- Datum: the axis of a fixed 2 mm steel pin; z = 0 is the gearbox's middle plane.
- The part is a compound gear that spins freely on this pin, between a 9-tooth pinion's end at z = 1.4 and a case boss at z = 7.2.
- Mates, both nylon, on an axis 11.25 mm away, module 0.5, 20°: an 18-tooth driving pinion, no shift, up to z = 4.5; and a driven wheel of 30 teeth, shift -0.2, from z = 5 to 7.2.
- The motor's pinion lies crosswise: its end is 7.65 mm from the pin's axis, and its teeth reach z = 2.65.
- A 36-tooth wheel passes 1.9 mm from the pin's axis, with its top at z = 0.6.
- It carries 0.043 N m when the motor stalls, and turns at 400 rpm free, in grease.
- Yearly need: 4,000.

With 45 teeth to each pair, this gear gets a 27-tooth wheel and a 15-tooth pinion with shift +0.2. Acetal runs well against the two nylon mates, and moulding forms both sets of teeth in one piece.

The motor's pinion sets the tight spot. The wheel's tips reach 7.3 mm, so they pass 0.35 mm short of its end. The wheel's underside at z = 3.1 also lies 0.45 mm above its teeth. The wheel is 1.4 mm wide and ends level with the driving pinion.

The output pinion is 2.6 mm long and meets the driven wheel over 2.1 mm. At a stall it carries 0.043 / 0.00375 = 11.5 N, which puts roughly 11.5 / (2.1 × 0.5 × 0.3) = 37 MPa in the tooth root, with a form factor of 0.3. That is somewhat over half of acetal's strength.

A 3.8 mm hub reaches down to z = 1.5 and takes the thrust. The gate has its own pad beside the hub, 4.2 mm from the axis, so its mark never rubs on the pinion below.

The model, in build123d:

```python
"""Third gear. Runs free on the gear pin, above the 9-tooth pinion."""

from math import acos, cos, degrees, pi, radians, sin, tan
from build123d import *

SIDES = (-1, 1)
MODULE, PRESSURE_ANGLE, BACKLASH = 0.5, 20, 0.1
ADDENDUM, DEDENDUM, ROOT_ROUND = 1.1, 1.2, 0.2  # modules: long teeth stay in mesh over the play of their bores
THIRD_WHEEL = (27, 0)
THIRD_PINION = (15, 0.2)
RUNNING_BORE = 2.15
GEAR_HUB_D = 3.8
THIRD_HUB_Z, THIRD_Z, THIRD_W, THIRD_TOP_Z = 1.5, 3.1, 1.4, 7.1
GATE_SEAT_D = 1.8
WEB_GATE = (0, 4.2)
UP = (Align.CENTER, Align.CENTER, Align.MIN)


def polar(radius, angle):
    return radius * cos(radians(angle)), radius * sin(radians(angle))


def half_tooth(teeth, shift, radius):
    """Half the angle that an involute tooth takes up at a radius, in degrees, without backlash."""
    alpha = radians(PRESSURE_ANGLE)
    base = MODULE * teeth / 2 * cos(alpha)
    there = acos(base / max(radius, base))
    return degrees((pi / 2 + 2 * shift * tan(alpha)) / teeth + tan(alpha) - alpha - tan(there) + there)


def spur(teeth, shift, phase=0):
    """Outline of an involute gear with a tooth at the phase angle; shifted pinions have their tips shortened."""
    pitch = MODULE * teeth / 2
    root, tip = pitch + MODULE * (shift - DEDENDUM), pitch + MODULE * (ADDENDUM + min(shift, shift / 2))
    start = max(root, pitch * cos(radians(PRESSURE_ANGLE)))
    flank = [(r, half_tooth(teeth, shift, r) - degrees(BACKLASH / 4 / pitch)) for r in (start, (2 * start + tip) / 3, tip)]
    with BuildSketch() as gear:
        with BuildLine():
            for k in range(teeth):
                at = phase + 360 * k / teeth
                for side in SIDES:
                    ThreePointArc(*[polar(r, at + side * half) for r, half in flank])
                    if start > root:
                        Line(polar(root, at + side * flank[0][1]), polar(start, at + side * flank[0][1]))
                Line(polar(tip, at - flank[2][1]), polar(tip, at + flank[2][1]))
                ThreePointArc(polar(root, at + flank[0][1]), polar(root - MODULE * ROOT_ROUND, at + 180 / teeth), polar(root, at + 360 / teeth - flank[0][1]))
        make_face()
    return gear.sketch


def compound_gear(wheel, pinion, wheel_z, width, top_z):
    with BuildPart() as gear:
        extrude(Pos(0, 0, wheel_z) * wheel, amount=width, dir=(0, 0, 1))
        extrude(Pos(0, 0, wheel_z + width) * pinion, amount=top_z - wheel_z - width, dir=(0, 0, 1))
    return gear.part


with BuildPart() as gear:
    add(compound_gear(spur(*THIRD_WHEEL), spur(*THIRD_PINION), THIRD_Z, THIRD_W, THIRD_TOP_Z))
    with Locations((0, 0, THIRD_HUB_Z)):
        Cylinder(GEAR_HUB_D / 2, THIRD_Z - THIRD_HUB_Z, align=UP)
        with Locations(WEB_GATE):
            Cylinder(GATE_SEAT_D / 2, THIRD_Z - THIRD_HUB_Z, align=UP)
    Hole(RUNNING_BORE / 2)

result = gear.part
```
